At its idler end, a linear module is closed by a plate that also carries one end of the cover, a load of under 10 N. In mm out from the middle and up from the machine frame, the 170 wide base offers M4 threads at ±80.5, up 51.5, and ±78, up 10, and M6 threads at ±58, up 9; the cover is 138 wide, slopes from 91 at its crown to 84.7 at its sides, and rests at 87 on M4 screws at ±33, 8 in from the base's end. Sensor nuts 5.5 wide must still slide into the base's T-slots, up 37 in each side, and a belt tensioner inside reaches up to 74 and may slide right to the base's end; 400 plates a year, for dry indoor air.

Closing the end, holding up the cover and leaving the T-slots open are this plate's three jobs. I mill it from 6061-T6 plate in one piece with the cover's ledge.

The ledge is 93 mm wide, 12 mm long and 7 mm thick, threaded M4 right through. With its top at 87 mm its underside is at 80 mm, 6 mm above the tensioner. Below it the inner face stays flat, because the tensioner can come up to it.

The plate is 11 mm thick: the M4 heads sink 4.5 mm and keep 6.5 mm under them. The upper screws lie 4 mm from the edge, exactly the radius of their counterbores, so these run out at the sides instead of leaving a knife-thin skin. Notches 7 mm high let the nuts into the T-slots with the plate in place.

The lower edge is 3 mm above the frame, so that only the base stands on it. The upper corners slope with the cover.

The part in CadQuery (millimetres):

```python
"""Idler end plate.

x = 0 is the middle and z = 0 the machine frame. The outer face is y = 0, the base's end is y = PLATE_T, and the ledge points to +y.
"""

import cadquery as cq

TOP_Z = 91  # plate and cover
CLEAR = {3: 3.4, 4: 4.5, 5: 5.5, 6: 6.6}
COUNTERBORE = {4: 8, 5: 9.5}
COUNTERSINK = {3: 6.3, 6: 12.6}
LAND_OUT = 80
FOOT_BEVEL = 1.5
FLANK_Z = 12
SLOT_Z = 37
UPPER_SCREW, LOWER_SCREW, FLAT_SCREW = (80.5, 51.5), (78, 10), (58, 9)  # x, z on both ends
PLATE_W, PLATE_T, PLATE_Z, PLATE_CBORE = 169, 11, 3, 4.5
EDGE_X = PLATE_W / 2
PLATE_FOOT = [(LAND_OUT + FOOT_BEVEL, PLATE_Z), (EDGE_X, FLANK_Z)]  # corners in x and z
IDLER_SHOULDER = [(EDGE_X, 53.7), (68.4, 85.3), (45, TOP_Z)]
SHOULDER_R = 4
NOTCH_W, NOTCH_X = 7, 81.5
LEDGE_W, LEDGE_L, LEDGE_H, LEDGE_Z = 93, 12, 7, 87  # carries the cover
COVER_SCREW_X = 33
COVER_SCREW_END = 8


def pair(u, v):
    return [(-u, v), (u, v)]


LEDGE_SCREWS = pair(COVER_SCREW_X, PLATE_T + COVER_SCREW_END)


def mirrored(half):
    """A whole outline from the corners of its +x half."""
    return half + [(-u, v) for u, v in reversed(half)]


plate = (
    cq.Workplane("XZ")
    .polyline(mirrored(PLATE_FOOT + IDLER_SHOULDER))
    .close()
    .extrude(-PLATE_T)
    .edges("|Y and >>Z[-3]")
    .fillet(SHOULDER_R)
)

ledge = (
    cq.Workplane("XZ", origin=(0, PLATE_T, 0))
    .center(0, LEDGE_Z - LEDGE_H / 2)
    .rect(LEDGE_W, LEDGE_H)
    .extrude(-LEDGE_L)
)

result = (
    plate
    # notches let the nuts into the T-slots
    .pushPoints(pair(EDGE_X, SLOT_Z))
    .slot2D(2 * (EDGE_X - NOTCH_X) + NOTCH_W, NOTCH_W)
    .cutBlind(-PLATE_T)
    .union(ledge)
    # the upper counterbores run out at the sides
    .pushPoints(pair(EDGE_X, UPPER_SCREW[1]))
    .slot2D(2 * (EDGE_X - UPPER_SCREW[0]) + COUNTERBORE[4], COUNTERBORE[4])
    .cutBlind(-PLATE_CBORE)
    .pushPoints(pair(*UPPER_SCREW))
    .hole(CLEAR[4], PLATE_T)
    .pushPoints(pair(*LOWER_SCREW))
    .cboreHole(CLEAR[4], COUNTERBORE[4], PLATE_CBORE, PLATE_T)
    .pushPoints(pair(*FLAT_SCREW))
    .cskHole(CLEAR[6], COUNTERSINK[6], 90, PLATE_T)
    .copyWorkplane(cq.Workplane("XY", origin=(0, 0, LEDGE_Z)))
    .pushPoints(LEDGE_SCREWS)
    .hole(4, LEDGE_H)  # M4
)
```
